Each of a robot arm's two belts is tensioned by a roller on its back. You are designing the stud that carries the roller and lets a fitter shift it.

The roller's inner ring is 10 mm in bore, 12.4 mm outside and 12 mm high, and must be clamped. The roller itself begins at 12.5 mm. The ring stands on a flat boss in the link's floor, 14 mm across and centred under the roller's middle position. The floor under it is 5 mm thick in one link and 7.8 mm in the other, and may be drilled or slotted. From the boss to the closed lid there are 13.8 mm.

The roller's axis must move at least 4 mm across the belt. It is set and locked from underneath, with the lid on. The belt presses on the roller with up to 145 N, 6 mm above the boss.

The same piece serves both links: 600 a year.

With the lid on, everything has to happen from below, so the stud has two M2.5 threads in its foot and no hexagon on top. They stand 2.6 mm either side of its centre. The stud swings on one screw while the other runs in a curved slot, and tightening both locks it. A swing of 60° each way moves the roller's axis by 2 × 2.6 × sin 60° = 4.5 mm.

It is turned from stainless 303 bar, because only 1.1 mm of metal remains outside each thread. The shank is 9.96 mm for the 10 mm ring. Its head is 12.4 mm across, like the ring, and so never touches the roller; it is 1.5 mm thick and ends 13.5 mm above the boss.

The foot stops 0.3 mm short of the boss, so the screws clamp the ring and not the stud. Against tipping, the belt's 145 × 6 = 870 N mm needs 870 / 6.2 = 140 N of clamping in the middle of the swing. At either end the ring hangs 1.8 mm over the boss's edge, which leaves a lever of about 2.7 mm, and it needs 870 / 2.7 = 320 N. Against sliding, at a friction of 0.15, it needs 145 / 0.15 = 970 N, about half of what two M2.5 screws give.

The model, in build123d:

```python
"""Eccentric."""

from functools import cache
from build123d import *

PITCH = {1.6: 0.35, 2: 0.4, 2.5: 0.45, 3: 0.5, 4: 0.7, 5: 0.8, 6: 1, 8: 1.25}
PILOT_PLAY = 0.04
CLAMP_GAP = 0.3
EDGE = 0.5  # broken edges and lead-ins
IDLER_BORE = 10
IDLER_RING = 12.4
IDLER_H = 12
ECCENTRIC = 2.6
ECCENTRIC_SCREWS = [(-ECCENTRIC, 0), (ECCENTRIC, 0)]  # it swings on the first; the second runs in a slot
DOWN = (Align.CENTER, Align.CENTER, Align.MAX)


def at(way, level, points):
    """Places on the face at that level which looks that way, each with its z out of the face."""
    k = "xyz".index(way[1])
    normal = [float(way[0] + "1") * (i == k) for i in range(3)]
    return [Plane(origin=(*p[:k], level, *p[k:]), z_dir=normal).location for p in points]


def drilled(places, d, depth):
    with Locations(*places):
        Cylinder(d / 2, depth, align=DOWN, mode=Mode.SUBTRACT)


def tapped(places, d, depth, through=False):
    drilled(places, d, depth)
    if not through:
        drilled(places, d - PITCH[d], depth + 2 * PITCH[d])


def corners(profile, edge=EDGE):
    """A turned section (diameter, z and perhaps its own chamfer), counter-clockwise, as radii with its outside corners chamfered."""
    points, out = [Vector(p[0] / 2, p[1]) for p in profile], []
    for k, here in enumerate(points):
        back, ahead = (points[k - 1] - here).normalized(), (points[(k + 1) % len(points)] - here).normalized()
        size = profile[k][2] if len(profile[k]) > 2 else edge * (here.X > 0 and ahead.cross(back).Z > 0.99)
        out += [here + back * size, here + ahead * size] if size else [here]
    return [(p.X, p.Y) for p in out]


def section(profile, edge=EDGE):
    with BuildSketch(Plane.XZ) as half:
        Polygon(*corners(profile, edge), align=None)
    return half.sketch


ECCENTRIC_STUD = [(0, CLAMP_GAP), (IDLER_BORE - PILOT_PLAY, CLAMP_GAP), (IDLER_BORE - PILOT_PLAY, IDLER_H), (IDLER_RING, IDLER_H), (IDLER_RING, IDLER_H + 1.5), (0, IDLER_H + 1.5)]


@cache
def make_eccentric():
    with BuildPart() as eccentric:
        revolve(section(ECCENTRIC_STUD, 0.3), Axis.Z)
        tapped(at("-z", CLAMP_GAP, ECCENTRIC_SCREWS), 2.5, 9)
    return eccentric.part


result = make_eccentric()
```
